I need a replaceable bearing for an 18.9 mm stainless shaft that slides 75 mm at 75 mm/s. It sits in a steel guide with a 24 mm bore from z = -4.5 to 67, open only at the bottom for service. Below the guide the housing leaves a 29 mm bore, and nothing may hang below z = -7. Side load is 30 N on the shaft at z = 192. A coupling joint rises inside it to z = 10.5, and the sharp-ended spanner flats above the joint to z = 14; neither may touch the bearing surface. It also holds a key at z = 38: tongue 4.93 mm wide and 14 long with round ends, head 18 mm long seated 11.4 mm from the axis. Air escapes down the guide's keyway, 6 mm wide with its floor at 13.3 mm, so leave that open. Greased, in room air, 400 a year.

Phosphor bronze runs well on a greased stainless shaft. Outside and bore are turned in one chucking, then the key's seat is milled.

Two lands of 19 mm bore, z = 15 to 29 and 47 to 66, take the side load. The upper one sees about 30 x 170 / 34.5 = 148 N, or 0.4 MPa. Between them a 19.6 mm relief stores grease, and the key's slot falls within it, so it cuts neither land. Below z = 14 the bore opens to 20 mm, clear of the joint and of the spanner flats. A lower land that started at z = 12 would clear the joint too, but the flats would run 2 mm into it.

Only the lowest 12 mm is a press fit, 24.05 mm. It ends below the lands and so doesn't squeeze them. The rest is 23.98 mm and slides in. A 28 mm head, 2.5 mm thick and down to z = -7, stops the liner at the right depth. If it lay flat against the guide, a puller couldn't get behind it and the liner couldn't be replaced. So it has a groove 1 mm wide and 26 mm in diameter next to the guide. With the guide out of the housing, a split collar grips the head there.

The tongue's slot is 4.9 mm wide for a 0.03 mm press. The head would cover the keyway's lower end, so a flat 12.2 mm from the axis leaves it open.

The model, in CadQuery:

```python
"""Guide liner. It goes into the guide from below, with its key already pressed in."""

import cadquery as cq

LEAD_IN, SMALL_LEAD_IN = 0.5, 0.3
GUIDE_SPIGOT_L = 4.5
LINER_OD, LINER_PRESS, LINER_PRESS_L, LINER_PLAY = 24, 0.05, 12, 0.02  # only the foot is pressed, below the bearing lands
LINER_HEAD_D, LINER_HEAD_T, LINER_TOP, LINER_ENTRY_D, LINER_LAND_Z = 28, 2.5, 66, 20, 15  # the lower land starts above the shaft's spanner flats
PULLER_GROOVE_D, PULLER_GROOVE_W = 26, 1  # between the head and the guide, for a split collar
GREASE_ROOM = (19.6, 29, 18)  # between the two lands: diameter, lower edge, length
KEY_Z, KEY_L, KEY_HEAD_L, KEYWAY_W = 38, 14, 18, 5
KEY_SEAT_R = 11.4
KEY_PLAY = 0.07
KEY_PRESS = 0.03
KEY_W = KEYWAY_W - KEY_PLAY
VENT_FLAT_R = 12.2
SHAFT_NOMINAL = 19


def half_section(points):
    """The half section of a round piece, from (diameter, z) corners."""
    return cq.Workplane("XZ").polyline([(d / 2, z) for d, z in points]).close()


def band(inner, outer, z, width):
    """The half section of a plain ring or groove."""
    return half_section([(inner, z), (outer, z), (outer, z + width), (inner, z + width)])


def pilot(d, start, end):
    """A spigot from a shoulder at start to its chamfered end."""
    back = LEAD_IN if end < start else -LEAD_IN
    return [(d, start), (d, end + back), (d - 2 * LEAD_IN, end)]


LINER_FOOT_Z, LINER_PRESS_END = -GUIDE_SPIGOT_L - LINER_HEAD_T, LINER_PRESS_L - GUIDE_SPIGOT_L
LINER_HEAD = [(LINER_HEAD_D - 2 * SMALL_LEAD_IN, LINER_FOOT_Z), (LINER_HEAD_D, LINER_FOOT_Z + SMALL_LEAD_IN), (LINER_HEAD_D, -GUIDE_SPIGOT_L - PULLER_GROOVE_W), (PULLER_GROOVE_D, -GUIDE_SPIGOT_L - PULLER_GROOVE_W), (PULLER_GROOVE_D, -GUIDE_SPIGOT_L)]
LINER_OUTSIDE = [(LINER_OD + LINER_PRESS, -GUIDE_SPIGOT_L), (LINER_OD + LINER_PRESS, LINER_PRESS_END), *pilot(LINER_OD - LINER_PLAY, LINER_PRESS_END + 2 * LEAD_IN, LINER_TOP)]
LINER_BORE = [(SHAFT_NOMINAL + 2 * LEAD_IN, LINER_TOP), (SHAFT_NOMINAL, LINER_TOP - LEAD_IN), (SHAFT_NOMINAL, LINER_LAND_Z)]
LINER_ENTRY = [(LINER_ENTRY_D + 2 * LEAD_IN, LINER_FOOT_Z), (LINER_ENTRY_D, LINER_FOOT_Z + LEAD_IN), (LINER_ENTRY_D, LINER_LAND_Z - 2 * LEAD_IN)]

liner = half_section([*LINER_HEAD, *LINER_OUTSIDE, *LINER_BORE, *LINER_ENTRY[::-1]]).revolve(360, (0, 0, 0), (0, 1, 0))
liner = liner.cut(band(SHAFT_NOMINAL - 1, *GREASE_ROOM).revolve(360, (0, 0, 0), (0, 1, 0)))

# Flat for the key's head, and slot for its tongue
key_flat = cq.Workplane("XY", origin=(KEY_SEAT_R, 0, KEY_Z)).box(LINER_OD, LINER_OD, KEY_HEAD_L + 2, centered=(False, True, True))
key_slot = cq.Workplane("YZ", origin=(0, 0, KEY_Z)).slot2D(KEY_L, KEY_W - KEY_PRESS, 90).extrude(LINER_OD)
liner = liner.cut(key_flat).cut(key_slot)

# Flat on the head, which leaves the guide's keyway open for the air
vent_flat = cq.Workplane("XY", origin=(VENT_FLAT_R, 0, LINER_FOOT_Z)).box(LINER_HEAD_D, LINER_HEAD_D, LINER_HEAD_T, centered=(False, True, False))
liner = liner.cut(vent_flat)

result = liner
```
